Below a toy quadcopter hangs a small video camera; this lower half of its housing carries the electronics, which give off up to 1 W, and the aerial. Origin: the housing's seam, at the aircraft's centre, x forward. The upper half is 53 × 23 mm at the seam, from x −21 to 32, and sends 1.4 mm screws down at (−13, 6) and (17.5, −6) through a 36 × 19 mm board whose underside is at z −1, with components down to z −3. An 8 × 8 × 4 mm lens module sits behind the front wall, from x 26.9 to 30.9, with its 6 mm barrel on the axis y 0, z 0; wires leave on the seam at x 25 on the right and x −9.5 on the left. The 3 mm aerial lies outside along x at y 13.3, z −3. Grass needs the room below z −14, and the craft is dropped from 1 m; make 100,000 a year.

The lens must look straight ahead, so the module gets a pocket. Two ribs leave it little more than 0.1 mm on each side, a third stands 0.15 mm behind it, and the barrel rests in a 6.2 mm opening shared with the upper half. The two side ribs run forward into the front wall. Left straight, they would reach x 31.75 at the floor, and their feet would come out through the housing's rounded lower front edge and stand about 0.6 mm proud of it. So both are trimmed to the middle of the wall, 0.45 mm inside its outer face.

Two 3.2 mm posts carry the board at z −1 and take the closing screws. The floor is at z −6.5 outside and −5.6 inside, which leaves 2.6 mm under the lowest components and stays far above the grass. Five slots in the floor let out heat.

I mould it in ABS with 0.9 mm walls, parted at the seam. Posts, ribs and slots all lie in the mould's direction. The aerial's holder does not: it is an eye on the left flank, 3.5 mm long with a 3.1 mm bore along x, so one slide forms it. The aerial is pushed through and glued. The wires leave through half-round notches in the edge.

The part in FreeCAD (millimetres):

```python
"""Camera case."""

import math
import FreeCAD as App
import Part
from FreeCAD import Vector

WALL = 0.9
DRAFT = 0.6  # degrees, on bosses, ribs and cored holes
PLAY = 0.1
RIB = 0.9
PILOT = 1.1
BOSS = 3.2
THIN_WIRE = 0.8
CAMERA_X, CAMERA_WIDTH, CAMERA_TOP, CAMERA_BOTTOM, CAMERA_CORNER, CAMERA_EDGE = (-21, 32), 23, 6, -6.5, 4, 2.4
CAMERA_SLOTS = [(-3.5, 8.5, 1.9), (4.8, 8.5, 1.9), (13.1, 8.5, 1.9), (28, 7.6, 1.7), (-16.3, 7, 3.6)]  # x, length, width
CAMERA_SCREWS = [(-13, 6), (17.5, -6)]
WIFI_Z = -1
BARREL_D = 6
BEZEL_D = 9
BEZEL_L = 1.5
IMAGER = (4, 8)
AERIAL_AT = (13.3, -3)
AERIAL_D = 3
AERIAL_EYE = (5.5, 9)
LEAD_NOTCH_X, COAX_NOTCH_X = 25, -9.5
X, Y, Z = Vector(1, 0, 0), Vector(0, 1, 0), Vector(0, 0, 1)


def tan(degrees):
    return math.tan(math.radians(degrees))


def both(x, y):
    return [(x, y), (x, -y)]


def post(at, root, tip, d, draft=DRAFT):
    """A boss or a cored hole along z, d across at its tip and wider toward its root."""
    way = 1 if tip > root else -1
    return Part.makeCone(d / 2 + abs(tip - root) * tan(draft), d / 2, abs(tip - root), Vector(*at, root), Z * way)


def rib(at, root, tip, length, turn=0, thick=RIB):
    """A drafted rib along z, with its length along x before it is turned."""
    grow = 2 * abs(tip - root) * tan(DRAFT)
    sections = []
    for z, more in ((root, grow), (tip, 0)):
        a, b = (length + more) / 2, (thick + more) / 2
        sections.append(Part.makePolygon([Vector(-a, -b, z), Vector(a, -b, z), Vector(a, b, z), Vector(-a, b, z), Vector(-a, -b, z)]))
    blade = Part.makeLoft(sections, True, True)
    blade.rotate(Vector(0, 0, 0), Z, turn)
    blade.translate(Vector(*at, 0))
    return blade


def camera_outline(inset, z):
    """The rounded outline of the camera at height z."""
    r = CAMERA_CORNER - inset
    x0, x1 = CAMERA_X[0] + CAMERA_CORNER, CAMERA_X[1] - CAMERA_CORNER
    y1 = CAMERA_WIDTH / 2 - CAMERA_CORNER
    centres = [(x1, y1), (x0, y1), (x0, -y1), (x1, -y1)]
    arcs = [Part.makeCircle(r, Vector(*c, z), Z, 90 * i, 90 * i + 90) for i, c in enumerate(centres)]
    edges = []
    for i, arc in enumerate(arcs):
        following = arcs[(i + 1) % 4]
        edges += [arc, Part.makeLine(arc.Vertexes[-1].Point, following.Vertexes[0].Point)]
    return Part.Wire(edges)


def camera_body(side, inset=0.0):
    high = (CAMERA_TOP if side > 0 else -CAMERA_BOTTOM) - inset
    taper = (high + inset) * tan(1.5)
    body = Part.makeLoft([camera_outline(inset, -inset), camera_outline(inset + taper, high)], True, True)
    body = body.makeFillet(CAMERA_EDGE - inset, [e for e in body.Edges if e.CenterOfMass.z > high - 0.01])
    return body if side > 0 else body.mirror(Vector(0, 0, 0), Z)


def camera_ports(grow=0.0):
    """The round ways through the seam, for the lens barrel, the lead and the coax."""
    ports = [Part.makeCylinder(BARREL_D / 2 + PLAY + grow, 6, Vector(CAMERA_X[1] - 3, 0, 0), X)]
    for x, way, d in ((LEAD_NOTCH_X, -1, 2 * THIN_WIRE), (COAX_NOTCH_X, 1, 1.2)):  # the halves close on the lead
        ports.append(Part.makeCylinder(d / 2 + grow, 3, Vector(x, way * CAMERA_WIDTH / 2 - 1.5, 0), Y))
    return ports


def camera_half(side):
    """What both halves share: the wall, half the bezel, and notches for lead and coax."""
    bezel = Part.makeCone(BEZEL_D / 2, BEZEL_D / 2 - 0.5, BEZEL_L + 0.8, Vector(CAMERA_X[1] - 0.8, 0, 0), X)
    half = camera_body(side).fuse(bezel)
    half = half.cut(camera_body(side, WALL))
    for port in camera_ports():
        half = half.cut(port)
    return half.common(Part.makeBox(100, 100, 50, Vector(-50, -50, 0 if side > 0 else -50)))


def aerial_bore():
    return Part.makeCylinder((AERIAL_D + PLAY) / 2, 10, Vector(AERIAL_EYE[0] - 2, *AERIAL_AT), X)


def slot(x, length, width):
    """A round-ended slot through the floor, with its length along y."""
    r = width / 2
    h = length / 2 - r
    z = CAMERA_BOTTOM
    outline = Part.Wire([
        Part.makeCircle(r, Vector(x, h, z), Z, 0, 180),
        Part.makeLine(Vector(x - r, h, z), Vector(x - r, -h, z)),
        Part.makeCircle(r, Vector(x, -h, z), Z, 180, 360),
        Part.makeLine(Vector(x + r, -h, z), Vector(x + r, h, z)),
    ])
    return Part.Face(outline).extrude(Vector(0, 0, WALL + 0.1))


floor, (y, z) = CAMERA_BOTTOM + WALL / 2, AERIAL_AT
back = CAMERA_X[1] - WALL - 0.2 - IMAGER[0]

# they end in the middle of the wall, also where its lower edge is rounded
side_ribs = [rib(at, floor, -1, 5.2).common(camera_body(-1, WALL / 2)) for at in both(back + 2.2, IMAGER[1] / 2 + 0.6)]

case = camera_half(-1)
corners = [(CAMERA_WIDTH / 2 - 0.7, 0), (CAMERA_WIDTH / 2 - 0.7, z - 2.4), (y + 2.4, z - 2.4), (y + 2.5, 0)]
points = [Vector(AERIAL_EYE[0], *corner) for corner in corners]
eye = Part.Face(Part.makePolygon(points + points[:1])).extrude(Vector(AERIAL_EYE[1] - AERIAL_EYE[0], 0, 0))
eye = eye.makeFillet(2, [e for e in eye.Edges
                         if abs(e.CenterOfMass.y - (y + 2.4)) < 0.01 and abs(e.CenterOfMass.z - (z - 2.4)) < 0.01])
case = case.fuse(eye).removeSplitter()
case = case.cut(aerial_bore())
for at in CAMERA_SCREWS:
    case = case.fuse(post(at, floor, WIFI_Z, BOSS))
    case = case.cut(post(at, WIFI_Z, WIFI_Z - 4.3, PILOT - 0.1))
for side_rib in side_ribs:  # the imager's pocket
    case = case.fuse(side_rib)
case = case.fuse(rib((back - 0.6, 0), floor, -1.5, IMAGER[1] + 2, 90))
for x, length, width in CAMERA_SLOTS:
    case = case.cut(slot(x, length, width))

result = case.removeSplitter()
Part.show(result)
```
